An operator sets the clamping beam of a sheet folder with a steel lever at each end of the machine, and needs something to hold at the lever's free end, 320 mm from its axis. It stands square on the lever's outer face, where the 20 mm thick lever has an M12 thread right through, and it may reach no more than 135 mm outward, so that the machine stays within its 4,000 mm long skid. Gloved, oily hands pull it sideways with an estimated 190 N at most; we need 120 a year.

This is a plain round handle, 25 mm thick and 120 mm long, which gives room for a gloved hand and stays 15 mm inside the limit. I turn it in one piece with its M12 thread from 25 mm bright bar of free-cutting steel, so the gripping surface needs no cut. It is then blackened.

The thread is 18 mm long with its relief and ends 2 mm inside the lever. The relief, 3 mm wide and 9.4 mm across, lets the shoulder sit flat on the lever. It is also the weakest place: a pull at mid-grip, 63 mm from the relief's inner end, gives 190 N × 63 mm / (π × 9.4³ / 32) = 147 MPa there even if the shoulder carried nothing, which this steel bears. Thread lock keeps the grip from unscrewing in use. The outer end is rounded by 3 mm for the hand.

The model, in build123d:

```python
"""Grip."""

from build123d import *

def wide(span):
    return span[1] - span[0]


LEVER_X = (1843, 1863)
GRIP = (25, 120)


def outline(*corners):
    with BuildSketch() as shape:
        Polygon(*corners, align=None)
    return shape.sketch


def lathe(*corners):
    """Half section (radius, z) of a turned piece."""
    return Plane.XZ * outline(*corners)


def groove(radius, root, z, width):
    """Corners of a square groove in a turned face, upward from z."""
    return [(radius, z), (root, z), (root, z + width), (radius, z + width)]


GRIP_THREAD = (2 - wide(LEVER_X), -3)

tip, relief = GRIP_THREAD
with BuildPart() as grip:
    revolve(lathe((0, tip), (4.7, tip), (6, tip + 1.3), *groove(6, 4.7, relief, -relief)[:3], (GRIP[0] / 2, 0), (GRIP[0] / 2, GRIP[1]), (0, GRIP[1])), Axis.Z)
    fillet(grip.edges().sort_by(Axis.Z)[-1], 3)

result = grip.part
```
